An arch over the front of a driverless vehicle carries its scanner. This is its upright leg, 40 a year.

Heights are from the leg's foot. A foot plate holds it up to 355 mm. At 1,252 mm on the centre line it meets a member of equal section that leans 16 degrees inward.

Outer face: a photocell at 657 mm, with a lead that needs a 10.5 mm hole, and M3 screws 16 mm above and below; a stop button at 905 mm on a 62 mm plate, with M3 screws 25 mm above and below. The button reaches 31 mm in and has a 29 mm ring nut behind its plate.

Inner face: all leads leave at 398 mm through a grommet for a 32 mm hole; M5 screws hold a cabinet wall at 540 and 730 mm; a cover with M4 screws 63 mm above and below the button gives access to its terminals.

Allow for 300 N fore and aft at the top. Stay under 55 mm wide.

The leg is a column and a cable duct at once, so it is a rectangular tube: 44.45 mm wide, 69.85 mm deep, 3 mm wall, in S235. The width takes the button's 31 mm with room left for its leads. The depth gives the 62 mm plate a face to sit on and stiffens the arch fore and aft. At the foot plate, 300 N x 897 mm = 269 N m, which is 23 MPa.

The foot is square. The top is mitred 8 degrees, half of the lean, so both tubes show the same outline and the weld closes all round.

The button's ring nut passes a 34 mm window in the outer face, and a second window opposite gives access to the terminals. The M3 and M4 screws carry little, so they are tapped into the wall. The cabinet's M5 screws get 7 mm holes for rivet nuts, because 3 mm of thread is short for M5 and the back can't be reached.

CAD program (build123d, mm):

```python
"""Post."""

import itertools
import math
from build123d import *

X, Y, Z = Vector(1, 0, 0), Vector(0, 1, 0), Vector(0, 0, 1)
SIDES = (1, -1)


def grid(xs, ys, zs):
    """All the points that these coordinates make; each is a number or several."""
    return [Vector(p) for p in itertools.product(*(v if isinstance(v, (list, tuple)) else [v] for v in (xs, ys, zs)))]


def both(*values):
    return [side * v for v in values for side in SIDES]


def tan(angle):
    return math.tan(math.radians(angle))


RIVET_NUT = {5: (7, 12), 6: (9, 14), 10: (13, 21)}  # hole, length
HALF = 635  # half the vehicle's width, over the arch's two legs
POST_W, POST_D, POST_WALL, POST_R = 44.45, 69.85, 3, 5
POST_X, POST_FOOT, KNEE_Z, SHOULDER_Z, BEAM_FOOT, BEAM_END = HALF - POST_W / 2, 100, 1352, 1625, 1865, 106
LEAN, SHOULDER_LEAN = 16, 31
BEAM_Z = BEAM_FOOT + POST_W / 2
SHOULDER_X = POST_X - (SHOULDER_Z - KNEE_Z) * tan(LEAN)
BEAM_X = SHOULDER_X - (BEAM_Z - SHOULDER_Z) * tan(SHOULDER_LEAN)
ARCH_TUBES = {  # length along the middle, mitre at the start and at the end
    "Post": (KNEE_Z - POST_FOOT, 0, LEAN / 2),
    "Lean": (math.hypot(POST_X - SHOULDER_X, SHOULDER_Z - KNEE_Z), -LEAN / 2, (SHOULDER_LEAN - LEAN) / 2),
    "Shoulder": (math.hypot(SHOULDER_X - BEAM_X, BEAM_Z - SHOULDER_Z), (LEAN - SHOULDER_LEAN) / 2, (90 - SHOULDER_LEAN) / 2),
    "Beam": (BEAM_X - BEAM_END, (SHOULDER_LEAN - 90) / 2, 0),
}
POST_GROMMET_Z = 498
GROMMET_HOLE = 32
ESTOP_Z = 1005
ESTOP_HOLES = both(25)
ESTOP_WINDOW = 34
ACCESS_HOLES = both(63)
PHOTOCELL_Z = 757
PHOTOCELL_HOLES = both(16)
WALL_SIDE_Z = (640, 830)
CUT = Mode.SUBTRACT


def facing(points, way):
    """A place at each point, with its z along way."""
    return [Plane(origin=p, z_dir=way).location for p in points]


def holes(points, way, d, depth=None):
    """Holes from points on the face that looks along way."""
    with Locations(*facing(points, way)):
        Hole(d / 2, depth)


def sweep_along(section, axis, span, mode=Mode.ADD):
    """Extrudes a section over span: along X it is drawn in (y, z), along Y in (x, z), along Z in (x, y)."""
    plane = Plane.YZ if axis == X else Plane.XZ if axis == Y else Plane.XY
    extrude(Pos(axis * min(span)) * (plane * section), amount=max(span) - min(span), dir=axis, mode=mode)


def box_tube(w, h, wall, r, span):
    with BuildSketch() as section:
        RectangleRounded(w, h, r)
        RectangleRounded(w - 2 * wall, h - 2 * wall, r - wall, mode=CUT)
    sweep_along(section.sketch, Z, span)


def arch_tube(name):
    length, start, end = ARCH_TUBES[name]
    box_tube(POST_W, POST_D, POST_WALL, POST_R, (-POST_W, length + POST_W))
    split(bisect_by=Plane((0, 0, 0), z_dir=(-tan(start), 0, 1)))
    split(bisect_by=Plane((0, 0, length), z_dir=(tan(end), 0, -1)))


def on_post(side, heights):
    return grid(side * POST_W / 2, 0, [z - POST_FOOT for z in heights])


wall = POST_WALL + 1
with BuildPart() as post:
    arch_tube("Post")
    holes(on_post(1, [ESTOP_Z]), X, ESTOP_WINDOW, wall)
    holes(on_post(1, [PHOTOCELL_Z]), X, 10.5, wall)
    holes(on_post(1, [ESTOP_Z + z for z in ESTOP_HOLES] + [PHOTOCELL_Z + z for z in PHOTOCELL_HOLES]), X, 3, wall)
    holes(on_post(-1, [ESTOP_Z]), -X, ESTOP_WINDOW, wall)
    holes(on_post(-1, [ESTOP_Z + z for z in ACCESS_HOLES]), -X, 4, wall)
    holes(on_post(-1, [POST_GROMMET_Z]), -X, GROMMET_HOLE, wall)
    holes(on_post(-1, WALL_SIDE_Z), -X, RIVET_NUT[5][0], wall)

result = post.part
```
